An inspection opening in a rover's chain case must hold in gear oil, which on level ground stands about 110 mm above the opening's lowest point, and keep out rain and mud, and it is opened for service. The opening is a round-ended slot 152 mm wide and 265 mm long in a flat aluminium cover; its 3 mm lid is 192 × 305 mm, with the same centre and shape. Twelve M5 studs stand 7 mm out of the cover on the line midway between the two outlines, two at the middle of the long sides and five round each end at 45° steps, and must still take the lid and a 2.5 mm nut when the seal is fitted; 100 seals are needed a year.

Oil on one side settles the material: nitrile rubber stands it, where EPDM would swell.

The studs settle the thickness. Of their 7 mm, the lid takes 3 and the nut 2.5, which leaves 1.5 mm. Sheet of just that thickness lets each nut start with its full height on the thread, and tightening to about 1.2 mm squeezes the rubber by a fifth.

The ring fills the whole 20 mm land between opening and lid. Round each 5.5 mm stud hole, 7.25 mm of rubber remains on both sides, so the seal is unbroken inside and outside the studs. It is cut by laser from flat sheet in one piece, since a joint would be the first place to leak.

The part in FreeCAD (millimetres):

```python
"""Chain hatch gasket."""

import math
import FreeCAD as App
import Part
from FreeCAD import Vector

X = Vector(1, 0, 0)
Z = Vector(0, 0, 1)
AXLE_Y = 457
AXLE_DROP = 210
AXLE_SPAN = math.hypot(AXLE_Y, AXLE_DROP)
NITRILE = 1.5
CLEAR = {3: 3.4, 4: 4.5, 5: 5.5, 6: 6.6, 8: 9, 10: 11, 12: 12.5, 16: 16.5, 22: 22.5}
PORT_FROM, PORT_R, PORT_LAP = 390, 76, 20


def polar(radius, angle):
    a = math.radians(angle)
    return Vector(radius * math.cos(a), radius * math.sin(a), 0)


def slot(run, radius, height):
    x = run / 2
    return Part.Face(Part.Wire([
        Part.LineSegment(Vector(-x, -radius, 0), Vector(x, -radius, 0)).toShape(),
        Part.Arc(Vector(x, -radius, 0), Vector(x + radius, 0, 0), Vector(x, radius, 0)).toShape(),
        Part.LineSegment(Vector(x, radius, 0), Vector(-x, radius, 0)).toShape(),
        Part.Arc(Vector(-x, radius, 0), Vector(-x - radius, 0, 0), Vector(-x, -radius, 0)).toShape(),
    ])).extrude(Vector(0, 0, height))


HALF_TURNS = [App.Rotation(Z, 0), App.Rotation(Z, 180)]
PORT_RUN = AXLE_SPAN - PORT_FROM
PORT_STUDS = [turn.multVec(X * run + polar(PORT_R + PORT_LAP / 2, a)) for turn in HALF_TURNS for run, a in [(0, 90), *[(PORT_RUN / 2, a) for a in range(-90, 91, 45)]]]
thick = NITRILE
open_middle = True

plate = slot(PORT_RUN, PORT_R + PORT_LAP, thick)
if open_middle:
    plate = plate.cut(slot(PORT_RUN, PORT_R, thick))
plate = plate.cut([Part.makeCylinder(CLEAR[5] / 2, thick, p) for p in PORT_STUDS])

result = plate
Part.show(result)
```
